- When a robot's deck rises by 60 mm, a gap opens along each side. This guard keeps fingers from reaching through it into the robot, and travels with the deck.
- Distances across are from the robot's centre line. The body's top rail has its inner face at 260 mm. Lowered, the deck's underside is 7.5 mm above the rail.
- The deck has M4 screws at 275 mm, one at mid-length and one 250 mm either way, with 3.2 mm nuts below. The screws end 6.5 mm below the deck's underside.
- A pressure strip on the rail begins at 281.5 mm. It stops the deck when a finger is caught there. The deck's support reaches out to 246 mm.
- The guards at front and rear leave 540 mm between them.
- Needed: 100 a year. Indoors, touched by hand.

Raised, the gap is 67.5 mm, so the guard must hang lower than that. A stock angle of 25.4 × 76.2 × 3.175 mm in 6063 does it: the long leg still overlaps the rail by 8.7 mm at the top of the stroke. A bent sheet could have any height, but this needs only a saw and a drill.

The leg stands from 255 to 258.2 mm, which leaves 1.8 mm to the rail and 9 to the deck's support. The flange points outward under the deck and ends at 280.4 mm, 1.1 short of the pressure strip. Fingers can still lie on top of the rail, outside the leg, so the guard doesn't replace that strip. Three 4.5 mm holes, 20 mm from the leg's inner face, meet the deck's screws. With the deck down, nuts and screw ends clear the rail by 1 mm.

At 538 mm long it leaves 1 mm to the guard at each end. It is anodised.

The model, in OpenSCAD:

```openscad
// Side skirt. x runs outward from the leg's inner face, 255 mm from the robot's centre line; y runs down from the deck's underside, and z along the guard from mid-length.

$fn = 96;
eps = 0.01;

CLEAR_4 = 4.5;
PROFILE = 30;
HALF = PROFILE / 2;
SIDE_RAIL = 550;
INNER_Y = SIDE_RAIL / 2;
DECK_SCREW_Y = 250;
SKIRT_FLANGE = 25.4;
SKIRT_LEG = 76.2;
SKIRT_T = 3.175;
SKIRT_INSET = 5;
SIDE_SKIRT = 2 * (INNER_Y - SKIRT_INSET) - 2;
SKIRT_HOLE = HALF + SKIRT_INSET;
length = SIDE_SKIRT;
screw = DECK_SCREW_Y;

difference() {
    linear_extrude(height = length, center = true)
        union() {
            square([SKIRT_FLANGE, SKIRT_T]);
            square([SKIRT_T, SKIRT_LEG]);
        }
    for (k = [-1, 0, 1])
        translate([SKIRT_HOLE, -eps, k * screw])
            rotate([-90, 0, 0])
                cylinder(h = SKIRT_T + 2 * eps, d = CLEAR_4);
}
```
